- Holds a fine filter medium in a side wall of a pool robot's debris basket. The owner rinses it and can take it out.
- Datum: middle of the wall's opening, on its outer face; x across, y up, z outward, in mm.
- Basket wall: 2.5 thick, opening 92.3 x 104.3 with 3 mm corners.
- Medium: pleated polyester, 15 micron, 89 wide and 101 high, with 12 upright pleats 6 deep; supplied cut to size.
- Water flows outward. When the filter clogs, up to 0.1 bar presses the panel outward, about 96 N.
- It is fitted from inside the basket, where debris lies; no tools.
- Chlorinated water, sand, leaves.
- 120,000 a year.

The flow itself can hold this panel. A flange 3.5 mm wide and 2 mm thick lies on the inside of the wall, so the 96 N of a clogged filter presses it tighter. Two small barbs, 12 mm wide and 0.5 mm proud, at the middle of the top and bottom edges, only keep the panel in place when the pump is off. It pushes out by hand.

The frame is PP, injected round the pleats, so no gap or glue line is left at the medium's edge. It is 92 x 104 mm and 9 mm deep, enough to enclose the 6 mm pleats.

A 3.4 mm rim and one 2.4 mm crossbar leave two windows of about 85 x 47 mm. The pleats nearly double their area, to some 150 cm² a panel. The windows are drafted from the pleats toward both faces, since the mould's halves meet there.

The model, in CadQuery:

```python
"""Fine panel."""

import math
import cadquery as cq

SIDES = (-1, 1)  # bottom, top
FAR = 420  # beyond every piece
WALL = 2.5
DRAFT = 1
FINE = 0.6  # draft of ribs, bores and deep walls
PANEL_H = 104
SHORT_PANEL = 92
PANEL_RIM, PANEL_BAR, PANEL_DEEP, PANEL_FLANGE, PANEL_FLANGE_T = 3.4, 2.4, 9, 3.5, 2
PANEL_BARB = 12
MESH, MEDIUM_EDGE, PLEATS, PLEAT_DEEP = 0.5, 1, 12, 6


def slope(angle):
    return math.tan(math.radians(angle))


def below(line):
    return [*line, (line[-1][0], -FAR), (line[0][0], -FAR)]


def above(line):
    return [*line, (line[-1][0], FAR), (line[0][0], FAR)]


def block(w, h, z0, z1, draft, r):
    """A rounded rectangle drawn from z0 to z1, narrowing by the draft."""
    inset = abs(z1 - z0) * slope(draft)
    foot = cq.Sketch().rect(w, h).vertices().fillet(r)
    head = cq.Sketch().rect(w - 2 * inset, h - 2 * inset).vertices().fillet(r - inset)
    return (
        cq.Workplane("XY")
        .placeSketch(
            foot.moved(cq.Location(cq.Vector(0, 0, z0))),
            head.moved(cq.Location(cq.Vector(0, 0, z1))),
        )
        .loft(ruled=True)
    )


def sideways(points, length):
    """An outline in x and z, drawn along y about the middle."""
    return cq.Workplane("XZ").workplane(offset=-length / 2).polyline(points).close().extrude(length)


def taper(length, draft=FINE):
    return length * slope(draft)


PANEL_SEAT = -WALL - taper(WALL)  # the inner face of a wall


def panel_body(width):
    """A filter panel before its windows are cut; z points out of the basket. It goes in from inside, and the flow presses its flange on the wall. The barbs only keep it there."""
    edge = PANEL_H / 2
    barb = [(-1.8, 0.1), (0, 0.1), (0.5, 0.35), (0.5, 0.55), (-0.1, 1.6), (-1.7, 1.6)]
    top_barb = (
        cq.Workplane("YZ")
        .workplane(offset=-PANEL_BARB / 2)
        .polyline([(edge + y, z) for y, z in barb])
        .close()
        .extrude(PANEL_BARB)
    )
    flange = block(
        width + 2 * PANEL_FLANGE,
        PANEL_H + 2 * PANEL_FLANGE,
        PANEL_SEAT,
        PANEL_SEAT - PANEL_FLANGE_T,
        DRAFT,
        3 + PANEL_FLANGE,
    )
    return (
        block(width, PANEL_H, PANEL_SEAT, 0.1, FINE, 3)
        .union(block(width, PANEL_H, PANEL_SEAT, -PANEL_DEEP, FINE, 3))
        .union(flange)
        .union(top_barb)
        .union(top_barb.mirror("XZ"))
    )


def pleat_line(lift):
    wide, top = SHORT_PANEL - 2 * MEDIUM_EDGE - 1, (PLEAT_DEEP - PANEL_DEEP) / 2
    return [(wide * (k / (2 * PLEATS) - 0.5), top + lift - PLEAT_DEEP * (k % 2)) for k in range(2 * PLEATS + 1)]


def make_pleats():
    return sideways(pleat_line(MESH) + pleat_line(-MESH)[::-1], PANEL_H - 2 * (MEDIUM_EDGE + 0.5))


def fine_frame():
    frame = panel_body(SHORT_PANEL)
    w = SHORT_PANEL - 2 * PANEL_RIM
    h = (PANEL_H - 2 * PANEL_RIM + PANEL_BAR) / 2
    # drafted from the pleats to both faces
    outer = block(w, h - PANEL_BAR, 0.1, -PANEL_DEEP, FINE, 1).intersect(sideways(above(pleat_line(0)), PANEL_H))
    inner = block(w, h - PANEL_BAR, -PANEL_DEEP, 0.1, FINE, 1).intersect(sideways(below(pleat_line(0)), PANEL_H))
    for way in SIDES:
        frame = frame.cut(outer.translate((0, way * h / 2, 0)))
        frame = frame.cut(inner.translate((0, way * h / 2, 0)))
    return frame


result = fine_frame().cut(make_pleats())
```
